A robot's tool plate moves in front of a closed housing; the slide that carries it is inside. One spacer on each side joins them, past the housing's wall.

Datum: the axis of a 4 mm dowel that runs from slide to plate.

- The gap between the slide's ear and the plate is 26 mm.
- M4 screws run parallel to the dowel, 22 mm above and 22 mm below it.
- The housing's side wall is 12 mm inboard; the plate's edge is 6 mm outboard.
- The plate's top edge is 31 mm above the dowel.
- The two spacers share 67 N of weight, 49 N of it acting 130 mm in front of the slide's ears.
- The dowels must set the plate square to the slide.

400 a year, left and right together.

The forward load gives 49 N × 130 mm = 6.4 N m, or 3.2 N m a side. A spacer tall in that direction hardly notices it: 16 mm wide and 63 mm high, it is stressed by 3200/(16 × 63²/6) = 0.3 MPa.

The height comes from the screws, with 9 to 10 mm from their axes to the block's edges. The width runs from the plate's edge to 10 mm inboard, which leaves 2 mm to the housing.

It is milled from 6061 bar. The 26 mm length sets the gap, so both end faces are machined. The M4 holes are plain clearance holes, and one long screw clamps plate, spacer and slide.

The dowel's hole is 4.03 mm, with a lead-in at both ends. Front and back are alike, so the block turned half round about the vertical fits the other side, and one pattern does for both.

CAD program (CadQuery, mm):

```python
"""Side block, as it sits on the right, seen from the front. The dowel's axis runs along y at x = 0, z = 146:
heights count from the tool plate's lower edge, and y runs from the plate's back toward the slide."""

import cadquery as cq

CLEAR = {3: 3.4, 4: 4.5, 5: 5.5, 6: 6.6, 8: 9}
LEAD_IN = 0.4
SLIP = 0.03
Z_FACE_Y = 504
Z_SLIDE_FRONT = 23
HEAD_Y = 447
HEAD_W = 140
HEAD_H = 177
HEAD_T = 8
HEAD_HOLE_X = 64
HEAD_SCREWS_Z = (124, 168)
HEAD_DOWEL_Z = 146
SIDE_W, SIDE_H, SIDE_D = 16, 63, Z_FACE_Y - Z_SLIDE_FRONT - HEAD_Y - HEAD_T

edge = HEAD_W / 2 - HEAD_HOLE_X
front = cq.Workplane("XZ")

side = (
    cq.Workplane("XY", origin=(edge - SIDE_W, 0, HEAD_H - SIDE_H))
    .box(SIDE_W, SIDE_D, SIDE_H, centered=False)
    .copyWorkplane(front)
    .pushPoints([(0, z) for z in HEAD_SCREWS_Z])
    .hole(CLEAR[4])
)

# H7 hole with a lead-in at both ends
side = (
    side.copyWorkplane(front)
    .pushPoints([(0, HEAD_DOWEL_Z)])
    .hole(4 + SLIP)
    .edges(cq.selectors.RadiusNthSelector(0))
    .chamfer(LEAD_IN)
)

result = side
```
